Oil tank body for a small hydraulic carrier, to sit between the two chassis side plates. 400 a year.

Datum: x rearward from the hopper's hinge axis, z up from the lower edge of the side plates.
- Side plates: inner faces 310 mm apart, steel, running past the tank at both ends.
- Two cross tubes lie under the tank with their tops at z = 0, at x = 567 to 617 and 820 to 870.
- A separate 6 mm top plate closes the tank, underside at z = 159.
- Room: x = 390 (tipping cylinder) to 889 (track motors).
- Suction strainer: socket for M42 x 2 in the rear wall, in the middle, at z = 43.
- Drain: socket for M12 x 1.5 in the floor, in the middle, at x = 720.

It must hold at least 20 litres to the brim, stay tight under shaking, and be weldable from inside before the top goes on.

The side plates are already there, so they can be the tank's ends. That leaves front, floor and rear, which are one strip of 4 mm S235, laser cut and folded twice with 5 mm inside radius. There is no seam along the floor's front or rear edge. Until the top is welded on, the only long welds that must be tight are the two where the strip meets the side plates, and they are made from inside while the top is open.

The tub runs from x = 400 to 872, which leaves 10 mm to the tipping cylinder's room limit and 17 mm to the motors. Inside it measures 464 x 310 x 155 mm, or 22 litres. It rests on both cross tubes, so the oil's weight doesn't hang on the welds.

The 44 mm hole for the strainer's socket is low in the rear wall, to stay under oil. The 14 mm drain hole falls between the cross tubes, where a spanner reaches the plug.

CAD program (CadQuery, mm):

```python
"""Tank tub. x is as in the brief, but z runs up from the ground: the side plates' lower edge, the brief's z = 0, is at z = 135 here."""

import cadquery as cq

HEAVY = 6
ROLLER_Z = 110
BOX = 50
FRAME_IN = 155
FRAME_LOW = ROLLER_Z + BOX / 2
TANK_X, TANK_TOP, TANK_WALL = (400, 872), 300, 4  # 22 litres to the brim
TANK_BEND = 5  # inside radius of the folds
DRAIN = (720, 0)
DRAIN_D = 12
SUCTION_Z = 178
SUCTION_D = 42

(x0, x1), top = TANK_X, TANK_TOP - HEAVY
length, height = x1 - x0, top - FRAME_LOW

inside = (
    cq.Workplane("XY", origin=(x0 + TANK_WALL, 0, FRAME_LOW + TANK_WALL))
    .box(length - 2 * TANK_WALL, 2 * FRAME_IN, height - TANK_WALL, centered=(False, True, False))
    .edges("|Y and <Z")
    .fillet(TANK_BEND)
)
drain = cq.Workplane("XY", origin=(*DRAIN, FRAME_LOW)).circle(DRAIN_D / 2 + 1).extrude(10)
suction = cq.Workplane("YZ", origin=(x1, 0, SUCTION_Z)).circle(SUCTION_D / 2 + 1).extrude(-10)

tub = (
    cq.Workplane("XY", origin=(x0, 0, FRAME_LOW))
    .box(length, 2 * FRAME_IN, height, centered=(False, True, False))
    .edges("|Y and <Z")
    .fillet(TANK_BEND + TANK_WALL)
    .cut(inside)
    .cut(drain)
    .cut(suction)
)

result = tub
```
